The thin white ABS cover of a robot's column must be drawn against a metal bracket behind it. This part bridges the gap and receives the screw.

Datum: the robot's upright axis.

- The bracket's flat front face lies 220.4 mm ahead of the axis, with a 4.5 mm hole 165 mm to the side.
- There the cover is round, with an upright wall and an inside radius of 301.2 mm. No hole or mark may show on its outside.
- The screw comes from behind, through 3.4 mm of bracket. The cover is taken off a few times in the robot's life.
- Load: a pull of 50 N forward, when somebody tugs at the cover.
- One is used on the left and one on the right: 600 a year.

With no hole allowed in the cover, the part has to be bonded to it. I make it of ABS like the cover, so that a solvent weld joins the two. A 16 mm rod, sawn to length and drilled, is all it takes.

At 165 mm to the side the cover's inside lies 252 mm ahead of the axis, 31.6 mm from the bracket. The boss is 31.3 mm long on its centre line, which leaves a thin bond line. The wall slants there by asin(165/301), about 33 degrees, so the front end is sawn at that angle. The slanted face has 240 mm², and 50 N puts only 0.2 MPa on the bond.

The square end meets the bracket. It has a 3.3 mm pilot hole, 18 mm deep, for a 4.2 mm tapping screw 16 mm long. The boss's short side is still 26 mm long, so the hole stays blind. Turned half round, the same piece serves the other side.

CAD program (build123d, mm):

```python
"""Flank boss. Its end is mitred to the shell's inside. Its origin is the middle of the square end, on the bracket's front face; z points forward, and x outward from the robot's middle."""

import math
from build123d import *

WALL = 2.6  # vacuum-formed ABS after thinning
THICK = 3.42
PLATE = 6.35
GLUE = 0.2  # bond lines and gaps between covers
PILOT, PILOT_DEPTH = 3.3, 18  # for 4.2 tapping screws in ABS
COLUMN_ROWS = [(225, 305.3, 305.3), (315, 303.8, 303.8), (400, 304, 304), (480, 302, 305), (560, 292, 309), (650, 275, 319), (750, 255, 338),
               (850, 236, 362), (950, 220, 392), (1050, 203, 450), (1120, 191, 530), (1160, 183, 560), (1190, 172, 560), (1212, 156, 560),
               (1228, 135, 560), (1240, 98, 560), (1246, 40, 560)]
FRONT_Y, BACK_Y = -251, -197
BOSS_D = 16
FLANK_BOSS = (165, 360)
BAR_D = 20
FRAME_Y = BACK_Y - BAR_D  # the bracket's back face
FOOT = (Align.CENTER, Align.CENTER, Align.MIN)
BOSS_L, SHORT_BOSS_L = (FRAME_Y - t - FRONT_Y for t in (THICK, PLATE))
FLANK_R = COLUMN_ROWS[1][1] - WALL - GLUE  # inside the shell, where it is still round
FLANK_MITRE = round(math.degrees(math.asin(FLANK_BOSS[0] / FLANK_R)))
FLANK_BOSS_L = round(math.sqrt(FLANK_R ** 2 - FLANK_BOSS[0] ** 2) + FRAME_Y - THICK, 1)


def make_panel_boss(length=BOSS_L):
    with BuildPart() as boss:
        Cylinder(BOSS_D / 2, length, align=FOOT)
        Cylinder(PILOT / 2, PILOT_DEPTH, align=FOOT, mode=Mode.SUBTRACT)
    return boss.part


with BuildPart() as boss:
    add(make_panel_boss(FLANK_BOSS_L + BOSS_D))
    split(bisect_by=Plane.XY.offset(FLANK_BOSS_L).rotated((0, FLANK_MITRE, 0)), keep=Keep.BOTTOM)

result = boss.part
```
